Two lids hold a fibre in a splice, and one spring must load both: 17 N on the front lid, over bare glass, and 5 N on the rear lid, over coating. Either lid may open while the other is shut.

Measure from the fibre's axis and the splice's middle, in mm. The closed splice is 2.9 high, 1.45 to each side of the axis. Its back is 1.45 from the axis, with 0.8 corner radii. It is 15.6 long between flanges, and the lids part 4.0 behind the middle. The load should act right over the axis. Wedges enter from the side opposite the back and lift each lid 0.07 at the axis, so that side stays open.

The core slides in a bore 3.86 x 4.16 at its tightest, the smaller size running from back to wedges. Expect years under load at -40 to +85 C, and an order for 2,000,000 a year.

A U-shaped strip leaves the wedge side open and needs no fastening: it grips by its own preload. I stamp it from 0.15 mm stainless 301 in a progressive die and stress-relieve it.

The back is 1.8 mm flat. The bends have a 0.6 mm inner radius, four thicknesses, and turn 100 degrees, so the 0.85 mm legs lean in and touch only with their tips, over the axis. Free, the tips stand 2.69 mm apart; the 2.9 mm splice spreads them 0.21 mm.

At 17 N the back sees 6 x 17 x 1.63 / (11.3 x 0.15^2) = 650 MPa, and about 800 MPa with the lid wedged up. Spring-hard 301 takes that.

Slits from both legs, 0.6 mm wide, divide the spring where the lids part and leave a 0.6 mm bridge in the back. The two lengths, 11.3 and 3.3 mm, share the force in the ratio of 17 to 5. The whole is 15.2 mm long, clear of both flanges.

CAD program (FreeCAD, mm):

```python
"""Clamp spring."""

import math

import FreeCAD as App
import Part
from FreeCAD import Vector

PLAY = 0.1
FERRULE_L = 10.5
TIP_AHEAD = 7.3
REFERENCE_Z = 47.0
SPLICE_Z = 35.4
FERRULE_Z = REFERENCE_Z + TIP_AHEAD - FERRULE_L
SPLICE_L = 15.6
SPLICE_HALF = 1.45
BORE_X = 3.8
LEAD_IN = 0.6
STUB_L, CLEAVE = 3.0, 10.0  # bare glass behind the ferrule, and on the cable's fibre
JOINT_Z = FERRULE_Z - STUB_L - SPLICE_Z
SPLIT_Z = JOINT_Z - CLEAVE + LEAD_IN  # where the coating's groove and lid end, and those for the glass begin
CLAMP_T, CLAMP_R, CLAMP_BACK, CLAMP_LEG, CLAMP_BEND, CLAMP_SLIT = 0.15, 0.6, 1.8, 0.85, 100, 0.6  # 17 N on the glass, 5 N on the coating
CLAMP_X, CLAMP_L, SLIT_END = -SPLICE_HALF - PLAY - CLAMP_T, SPLICE_L - 4 * PLAY, (CLAMP_BACK - CLAMP_SLIT) / 2


def bend(radius, angle, leg=0):
    """Point on the bend, angle degrees from the back, then leg further along the tangent."""
    a = math.radians(angle)
    return Vector(
        CLAMP_X + CLAMP_T + CLAMP_R - radius * math.cos(a) + leg * math.sin(a),
        CLAMP_BACK / 2 + radius * math.sin(a) + leg * math.cos(a),
        -CLAMP_L / 2,
    )


outer = CLAMP_R + CLAMP_T
outer_bend = Part.Arc(bend(outer, 0), bend(outer, CLAMP_BEND / 2), bend(outer, CLAMP_BEND)).toShape()
inner_bend = Part.Arc(bend(CLAMP_R, CLAMP_BEND), bend(CLAMP_R, CLAMP_BEND / 2), bend(CLAMP_R, 0)).toShape()
leg_end = Part.makePolygon([
    bend(outer, CLAMP_BEND),
    bend(outer, CLAMP_BEND, CLAMP_LEG),
    bend(CLAMP_R, CLAMP_BEND, CLAMP_LEG),
    bend(CLAMP_R, CLAMP_BEND),
])
back = Part.makePolygon([
    bend(CLAMP_R, 0),
    Vector(CLAMP_X + CLAMP_T, 0, -CLAMP_L / 2),
    Vector(CLAMP_X, 0, -CLAMP_L / 2),
    bend(outer, 0),
])
profile = Part.Wire([outer_bend] + leg_end.Edges + [inner_bend] + back.Edges)
half = Part.Face(profile).extrude(Vector(0, 0, CLAMP_L))
clamp = half.fuse(half.mirror(Vector(0, 0, 0), Vector(0, 1, 0))).removeSplitter()

# slit, so that each lid has its own spring
low, high = SPLIT_Z - CLAMP_SLIT / 2, SPLIT_Z + CLAMP_SLIT / 2
slit_sides = Part.makePolygon([
    Vector(-BORE_X, SLIT_END, low),
    Vector(-BORE_X, CLAMP_BACK, low),
    Vector(-BORE_X, CLAMP_BACK, high),
    Vector(-BORE_X, SLIT_END, high),
])
slit_round = Part.Arc(
    Vector(-BORE_X, SLIT_END, high),
    Vector(-BORE_X, SLIT_END - CLAMP_SLIT / 2, SPLIT_Z),
    Vector(-BORE_X, SLIT_END, low),
).toShape()
slit = Part.Face(Part.Wire(slit_sides.Edges + [slit_round])).extrude(Vector(2 * BORE_X, 0, 0))

result = clamp.cut(slit).cut(slit.mirror(Vector(0, 0, 0), Vector(0, 1, 0)))
Part.show(result)
```
